Please design the bed of an overlock sewing head: it carries every shaft and holds the oil. 1,200 a year. Coordinates in mm: x right, y rear, z up from the table.

- Crankshaft at y 94, z 64, fitted from the right. Webs 30 across; bushes 20 outside at the left, bearing 32 outside, from x 221 to 268, end housing 60 at x 322. A fan 58 across sits on the shaft from x 270 to 307; its air leaves underneath.
- Bushes of 14 along x: needle (y 102, z 100), knife (126, 124), feed rocker (150, 33), lifter (192, 136). Control shaft 10 at (112, 33).
- Looper bushes of 12: one along x at (74.5, 99), one in the plane y 64.7, on a line through x 79.6, z 124.9 that falls at 45° to the right.
- Lever shafts along y, 12 at the rear and 10 in front, at x 172, z 137 and x 233, z 109.5.
- Bottom cover up to z 21, top cover from z 150, each with a gasket 1 mm thick between it and the bed.

The feed, left of x 119, stays open. The rods to its right run in at least 200 ml of oil, surface below z 38. Everything shakes at 100 Hz.

The bed needs stiffness, many true bores and an oil-tight room, so it is cast iron, sand cast round three cores. The cores leave an open feed well, a closed crank chamber and a fan chamber at the right.

Well and chamber are parted by a wall 23 mm thick, which gives the needle, knife and looper bushes their hold. The chamber's floor opening is about 108 × 131 mm, so 200 ml stands 14 mm deep, below the limit.

The crankshaft's bores grow from 20 to 32 to 60 mm toward the right. The 30 mm webs pass the 32 bore, and the tools enter from the same side as the shaft. A rib in the well carries the left crank bush and one rocker bush. The oil hole down to the other rocker bush, at x 32.8, y 150, lies half outside the iron from z 79 to z 62, where a drill would wander. So a 4 mm end mill cuts it down to z 60, 2 mm into full iron, and the drill goes on from there.

Top and bottom get 2 mm of stock and are milled flat for gaskets. Outer walls have at least 1.2° of draft. That includes the end face of the notch at the front left, at x 128: upright over its 17 mm, it would tear the sand as the pattern is drawn, so it leans 0.4 mm to the right toward the top. Bosses inside carry the front ends of the lever shafts. It is painted after machining.

The part in FreeCAD (millimetres):

```python
"""Bed."""

import FreeCAD as App
import Part
from FreeCAD import Vector
from math import cos, radians, sin, tan

SOLE, DECK, PILLAR, CREASE, PAD = 22, 60, 79, 105, 149
SIDE_X, RIB_X, WALL_X, END_X = 9, 92, 120, 322
FRONT_Y, WELL_Y, REAR_Y, DRAFT = 24, 44, 177.5, 1.2
WINDOW = (151, 128)  # x, z
FLOAT = (WINDOW[0], 31)  # x, y
PIVOT = (24, 164)
HATCH = (142, 250, 38, 156)  # x and y of the opening under the top cover
BOTTOM_SCREWS = [(x, y) for x in (22, 72, 124, 200, 258, 310) for y in (29.5, 172.5)] + [(x, y) for x in (130, 258) for y in (78, 125)]
COVER_SCREWS = [(x, y) for x in (137, 258) for y in (33, 94, 155)]
DRAIN = (225, REAR_Y - 2.5, 31)
CRANK, NEEDLE_AXIS, KNIFE_AXIS = (94, 64), (102, 100), (126, 124)
ROCK, CONTROL, GUIDE, LIFTER = (150, 33), (112, 33), (158, 88), (192, 136)
SHAFT_D = 10
JOURNAL_D = 14
PIN_D = 6
BUSH_X = 113
THRUST = 0.2
OIL_HOLE = 22
MAIN_BUSH_X = 84
ROCK_BUSH_X = 10.8
SPOT_X = 255
WICK_AT = 7
WICK_SLOPE = 28
OIL_LINE = (149, 88)
PICKUP = (132, 27)
PIPE_D = 4
RIB_TOP = 99
RIB_SCREWS = [(98.5, 153), (98.5, 165)]
PLATE_Z = 110
NEEDLE_X = 82
LOWER_BAR = (74.5, 99)
UPPER_Y = 64.7
UPPER_TIP, UPPER_SLOPE = (NEEDLE_X - 4.5, PLATE_Z + 12.8), 45  # x, z at the top of its stroke
BAR_BUSH_L = 27
UPPER_CROOK = 3
UPPER_SEAT = 65.3
LOWER_PIVOT = (172, 137)
UPPER_PIVOT = (233, 109.5)
LEVER_Y = (58, 102)
LEVER_BOSS = 20
SUPPORT_SCREWS = [(38.5, 34), (60, 34)]
STITCH = (30, 47)
SCALE_SCREWS = [(66, 52), (162, 52)]
DOWN_STOP = (197.3, 103.5)  # holds the swung-out foot just under the level of the throat plate
TUBE_X = 116.5
TUBE_FOOT = (67, 112)
TUBE_SLOPE = 68
TUBE_GAP = 13
SPACERS = [(134, 179), (153, 179)]
GUARD_SCREWS, CHUTE_SCREW = [(34, 124), (34, 143)], (82, 32)
X, Y, Z = Vector(1, 0, 0), Vector(0, 1, 0), Vector(0, 0, 1)
PITCH = {2: 0.4, 2.5: 0.45, 3: 0.5, 4: 0.7, 5: 0.8, 5.5: 0.5, 6: 1, 8: 1.25, 10: 1, 16: 2}


def polar(r, angle, centre=(0, 0)):
    return centre[0] + r * cos(radians(angle)), centre[1] + r * sin(radians(angle))


def shape(*corners):
    """Sketches a polygon; a third number rounds that corner."""
    points = [Vector(*c[:2]) for c in corners]
    count = len(points)
    bends = []
    for i, point in enumerate(points):
        if len(corners[i]) == 3:
            r = corners[i][2]
            back = (points[i - 1] - point).normalize()
            onward = (points[(i + 1) % count] - point).normalize()
            half = back.getAngle(onward) / 2
            middle = point + (back + onward).normalize() * (r / sin(half) - r)
            bends.append((point + back * (r / tan(half)), middle, point + onward * (r / tan(half))))
        else:
            bends.append((point,))
    edges = []
    for i in range(count):
        bend = bends[(i + 1) % count]
        edges.append(Part.LineSegment(bends[i][-1], bend[0]).toShape())
        if len(bend) == 3:
            edges.append(Part.Arc(*bend).toShape())
    return Part.Face(Part.Wire(edges))


# SIDE sketches in (y, z) along x, FRONT in (x, z) along -y
TOP = App.Placement()
SIDE = App.Placement(Vector(), App.Rotation(Vector(1, 1, 1), 120))
FRONT = App.Placement(Vector(), App.Rotation(X, 90))


def prism(plane, start, end, *corners):
    """Extrudes a polygon from start to end along the plane's normal."""
    face = shape(*corners)
    face.Placement = plane * App.Placement(Z * start, App.Rotation())
    return face.extrude(plane.Rotation.multVec(Z * (end - start)))


def drafted(start, end, taper, *corners):
    """Lofts a polygon from start to end, narrowing by the taper."""
    first = shape(*corners).OuterWire
    last = first.makeOffset2D(-abs(start - end) * tan(radians(taper)), join=2).Wires[0]
    return Part.makeLoft([first.translated(Z * start), last.translated(Z * end)], True)


def rect(x0, x1, y0, y1, *r):
    return [(x0, y0, *r), (x1, y0, *r), (x1, y1, *r), (x0, y1, *r)]


def block(x0, x1, y0, y1, z0, z1):
    return Part.makeBox(x1 - x0, y1 - y0, z1 - z0, Vector(x0, y0, z0))


def boss(d, start, end, at=(0, 0), plane=TOP):
    return Part.makeCylinder(d / 2, end - start, plane.multVec(Vector(*at, start)), plane.Rotation.multVec(Z))


def pilot(kind, d, depth):
    """Diameter and depth of the drill that comes first; under a tap or reamer it runs on a little."""
    if kind == "tap":
        return d - PITCH[d], depth + 2 * PITCH[d]
    return (round(d - 0.2, 1), depth + 0.5) if kind == "ream" else (d, depth)


def bore(kind, d, depth, at, along=-Z):
    """The solids that a hole takes away; kind: drill, ream, tap or flat."""
    at = Vector(*at)
    holes = [Part.makeCylinder(d / 2, depth, at, along)]
    if kind in ("tap", "ream"):
        small, deeper = pilot(kind, d, depth)
        holes.append(Part.makeCylinder(small / 2, deeper - depth, at + along * depth, along))
    return holes


def bored(body, *bores):
    """The body with its holes."""
    return body.cut([hole for b in bores for hole in bore(*b)])


BELLY = [(4, 44), (-5, CREASE), (10, 146, 2), (175, 146, 4), (REAR_Y + 1, CREASE), (REAR_Y - 0.5, 44)]
ROOM = [(35, 10), (35, 51, 3), (13, 53, 4), (4, CREASE, 20), (16, 138, 4), (166, 138, 4), (169, CREASE, 20), (166, 10)]
CHUTE = [(FRONT_Y, 40), (46, 106)]
UPPER_WAY = Vector(cos(radians(UPPER_SLOPE)), 0, -sin(radians(UPPER_SLOPE)))
UPPER_TOP = Vector(UPPER_TIP[0], UPPER_Y, UPPER_TIP[1]) + UPPER_WAY.cross(Y) * UPPER_CROOK  # on the bar's axis, abreast of the point
WICK_WAY = Vector(cos(radians(WICK_SLOPE)), 0, -sin(radians(WICK_SLOPE)))
WICK_TOP = Vector(MAIN_BUSH_X + WICK_AT, CRANK[0], CRANK[1] - JOURNAL_D / 2)
OIL_WAY = (-X - Z).normalize()
OILED = [(130.5, CRANK[0], CRANK[1] + 10), *[(x + OIL_HOLE, y, z + 7) for x, (y, z) in ((BUSH_X, NEEDLE_AXIS), (BUSH_X, KNIFE_AXIS))]]
DEEP_BORES = [  # for the oil lines, the left bushing of the rock shaft and the oil shield
    ("drill", PIPE_D + 0.2, 18, (RIB_X - 2, *OIL_LINE), X),
    ("drill", PIPE_D + 0.1, 26, (117.5, *OIL_LINE), X),
    ("drill", PIPE_D + 0.1, 26, (143.5, *PICKUP), -X),
    ("flat", 4, PILLAR - DECK, (ROCK_BUSH_X + OIL_HOLE, ROCK[0], PILLAR)),  # end-milled, since it lies half outside the iron down to z 62
    ("drill", 4, DECK - ROCK[1] - 6, (ROCK_BUSH_X + OIL_HOLE, ROCK[0], DECK)),
    *[("tap", 3, 5.5, (*at, RIB_TOP)) for at in RIB_SCREWS],
]
TUBES = SIDE * App.Placement(Vector(*TUBE_FOOT, TUBE_X), App.Rotation(Z, TUBE_SLOPE - 90))
TUBE_SCREWS = [(TUBE_GAP / 2, 17), (TUBE_GAP / 2, 25)]
SHIELD_SCREWS = [polar(35, a) for a in (90, 210, 330)]

# The outer form of the casting, with stock on top and underneath.
well_h = 46 - (SOLE - 2)
bed_outside = (
    prism(SIDE, 110, 330, *BELLY)
    .common(prism(FRONT, -190, 10, (WALL_X + 0.5, 40), (324.5, 40), (326, CREASE), (324.5, 150), (WALL_X, 150), (WALL_X - 1, CREASE)))
    .fuse(drafted(146, PAD + 2, DRAFT, *rect(122, 306, 16, 172, 3)))
    .fuse(drafted(PILLAR + 2, SOLE - 2, DRAFT, *rect(SIDE_X - 3, 324, FRONT_Y - 2, REAR_Y + 0.2, 12)))
    .fuse(Part.makeCone(21, 21 - well_h * tan(radians(DRAFT)), well_h, Vector(*FLOAT, 46), -Z))  # the well of the float
    .fuse(drafted(45, SOLE - 2, 10, *rect(193, 216, 6, 40, 2)))
    .fuse(prism(FRONT, -170, -210, (WALL_X + 0.5, 75), (159.5, 75), (161, CREASE), (160, PAD + 2), (WALL_X, PAD + 2), (WALL_X - 1, CREASE)))  # lug for the lifter
    .cut(prism(SIDE, 110, 170, (REAR_Y, 74), (204, 101), (204.2, CREASE), (203, PAD + 3), (215, PAD + 3), (215, 74)))
    .cut(prism(SIDE, 110, 130, (-10, 134), (22, 134, 2), (22.5, 152), (-10, 152)).common(prism(FRONT, -30, 20, (100, 125), (127.8, 125), (128.6, 161), (100, 161))))  # the notch's end face leans for draft
)

# The room for rods, levers and oil.
crank_chamber = (
    prism(SIDE, 130, HATCH[1], *ROOM)
    .fuse(prism(TOP, 130, 165, *rect(*HATCH, 6)))
    .fuse(boss(24, 10, 60, FLOAT))
    .cut(prism(TOP, 0, 170, *rect(100, HATCH[0], 54, 180, 4)))
)
for at in (LOWER_PIVOT, UPPER_PIVOT):
    crank_chamber = crank_chamber.cut(boss(LEVER_BOSS, -LEVER_Y[0] - 1, 0, at, FRONT))
crank_chamber = (
    crank_chamber.cut(boss(30, -19, 0, WINDOW, FRONT))
    .cut(prism(TOP, 118, 150, (120, 0), (140, 0), (140, 24), (143, 28), (143, 40, 3), (120, 40)))  # keeps the screw holes out of the oil
    .cut(Part.makeCylinder(12, UPPER_SEAT + BAR_BUSH_L - 55, UPPER_TOP + UPPER_WAY * 55, UPPER_WAY))
)

# Open underneath, where the air leaves.
fan_chamber = prism(SIDE, 266, 313, *ROOM)
fan_chamber = fan_chamber.makeFillet(2.5, [e for e in fan_chamber.Edges if e.BoundBox.XLength < 1 and e.CenterOfMass.z > 11])

# All that is free round the feed, inside and above the low walls.
feed_well = (
    prism(TOP, 10, 130, (17, WELL_Y, 4), (WALL_X - 1, WELL_Y), (WALL_X - 1, 168), (39, 168, 4), (39, 136, 4), (17, 136, 4))
    .fuse(prism(SIDE, -10, WALL_X - 1, (10, DECK + 2), (150, DECK + 2, 3), (150, PILLAR + 2), (190, PILLAR + 2), (190, 130), (10, 130)))
    .fuse(prism(SIDE, -10, 20, (78, 50, 4), (110, 50, 4), (112, 70), (76, 70)))
    .fuse(prism(SIDE, 74, WALL_X - 1, (10, CHUTE[0][1]), *CHUTE, (10, CHUTE[1][1])))
    .cut(prism(SIDE, RIB_X - 1, RIB_X + 14, (76, 0), (76, 80, 10), (144, 80, 5), (146, RIB_TOP + 2, 5), (172, RIB_TOP + 2, 5), (176, 0)))  # bearing rib
)

casting = (
    bed_outside
    .fuse(prism(SIDE, RIB_X - 1, RIB_X + 14, (144, 70), (144, 80), (146, RIB_TOP + 2, 5), (172, RIB_TOP + 2, 5), (175, 70)))
    .cut(crank_chamber)
    .cut(fan_chamber)
    .cut(feed_well)
)

machined = (
    casting
    .cut(block(0, 330, 0, 210, 0, SOLE))  # sole
    .cut(block(0, 330, 0, 210, PAD, 160))  # pad
    .cut(block(0, SIDE_X, 0, 210, 0, 100))  # left face
    .cut(block(0, 86, 12, 52, DECK, 70))  # deck
    .cut(block(0, 46, 142, 186, PILLAR, 90))  # pillar
    .cut(block(84, 113, 140, 178, RIB_TOP, RIB_TOP + 4))  # shield seat
    .cut(block(84, 113, PICKUP[0] - 3, PICKUP[0] + 3, SOLE, PICKUP[1] + 3))  # pickup notch
    .cut(prism(SIDE, 110, WALL_X, *rect(18, 50, 110, 160, 6.5)))  # guard seat
    .cut(prism(SIDE, 110, WALL_X, *rect(62, 100, 115, 145, 6.5)))  # tube seat
    .cut(prism(FRONT, -10, -FRONT_Y, *rect(72, 118.5, 10, 52, 6.5)))  # chute seat
)
for x, z in (LOWER_PIVOT, UPPER_PIVOT):  # thrust faces
    machined = machined.cut(block(x - 16.5, x + 16.5, LEVER_Y[0] - THRUST, 78, z - 12, PAD))
machined = (
    machined
    .cut(boss(82, END_X, 330, CRANK, SIDE))  # flange seat
    .cut(boss(60, 310, END_X, CRANK, SIDE))  # housing bore
    .cut(boss(32, 245, 270, CRANK, SIDE))  # bearing bore
)

result = bored(
    machined,
    *[("tap", 4, 10, (*at, SOLE), Z) for at in BOTTOM_SCREWS],
    *[b for at in SUPPORT_SCREWS for b in (("drill", 5.5, 40, (*at, SOLE), Z), ("flat", 10, 11, (*at, SOLE), Z))],
    *[("tap", 4, 13, (*at, PAD)) for at in COVER_SCREWS],
    *[("tap", 5, 12, (*at, PAD)) for at in SPACERS],
    ("tap", 6, 13, (*PIVOT, PILLAR)),
    ("drill", 2.5, 13, (*FLOAT, PAD)),
    *[("tap", 4, 10, (SIDE_X, *at), X) for at in SCALE_SCREWS],
    *[("tap", 4, 9, (WALL_X, *at), X) for at in GUARD_SCREWS],
    *[("tap", 3, 8, TUBES.multVec(Vector(*at, WALL_X - TUBE_X)), X) for at in TUBE_SCREWS],
    ("ream", 20, 56, (144, *CRANK), -X),
    ("ream", 5, 58.5, WICK_TOP + WICK_WAY * 60, -WICK_WAY),
    *DEEP_BORES,
    *[("drill", 3, 20, Vector(*at) - OIL_WAY * 19, OIL_WAY) for at in OILED],
    ("drill", 5.5, 14, (SPOT_X, CRANK[0], SOLE), Z),
    ("tap", 5, 14, (SPOT_X, CRANK[0], SOLE + 14), Z),
    ("ream", PIN_D - 0.015, 8.5, (161, *DOWN_STOP), -X),  # less tight than in steel, which iron wouldn't bear
    *[("ream", 14, 27, (117, *at), X) for at in (NEEDLE_AXIS, KNIFE_AXIS)],
    ("ream", 14, 45, (117, *LIFTER), X),
    ("ream", 12, 27, (117, *LOWER_BAR), X),
    ("ream", 14, 99, (SIDE_X, *ROCK), X),
    ("ream", SHAFT_D, 99, (SIDE_X, *CONTROL), X),
    ("flat", 12, 3, (RIB_X - 3, *GUIDE), X),
    ("tap", 6, 16.5, (RIB_X, *GUIDE), X),
    ("flat", 25, 12, (WINDOW[0], -3, WINDOW[1]), Y),
    ("ream", 20, 11, (WINDOW[0], 9, WINDOW[1]), Y),
    ("flat", 12, 3, (STITCH[0], FRONT_Y - 3, STITCH[1]), Y),
    ("tap", 6, 22, (STITCH[0], FRONT_Y, STITCH[1]), Y),
    ("tap", 4, 10, (CHUTE_SCREW[0], FRONT_Y, CHUTE_SCREW[1]), Y),
    ("flat", 16, 4, Vector(*DRAIN) + Y * 4, -Y),
    ("tap", 10, 11, DRAIN, -Y),
    *[("ream", 12, 26, (x, 180, z), -Y) for x, z in (LOWER_PIVOT, UPPER_PIVOT)],
    *[("ream", SHAFT_D, 14, (x, LEVER_Y[0] + 2, z), -Y) for x, z in (LOWER_PIVOT, UPPER_PIVOT)],
    *[("tap", 4, 7, (x, LEVER_Y[0] - 5, z + LEVER_BOSS / 2)) for x, z in (LOWER_PIVOT, UPPER_PIVOT)],
    *[("tap", 4, 11, (END_X, CRANK[0] + y, CRANK[1] + z), -X) for y, z in SHIELD_SCREWS],
    ("ream", 12, 50, UPPER_TOP + UPPER_WAY * 48, UPPER_WAY),
).removeSplitter()
Part.show(result)
```
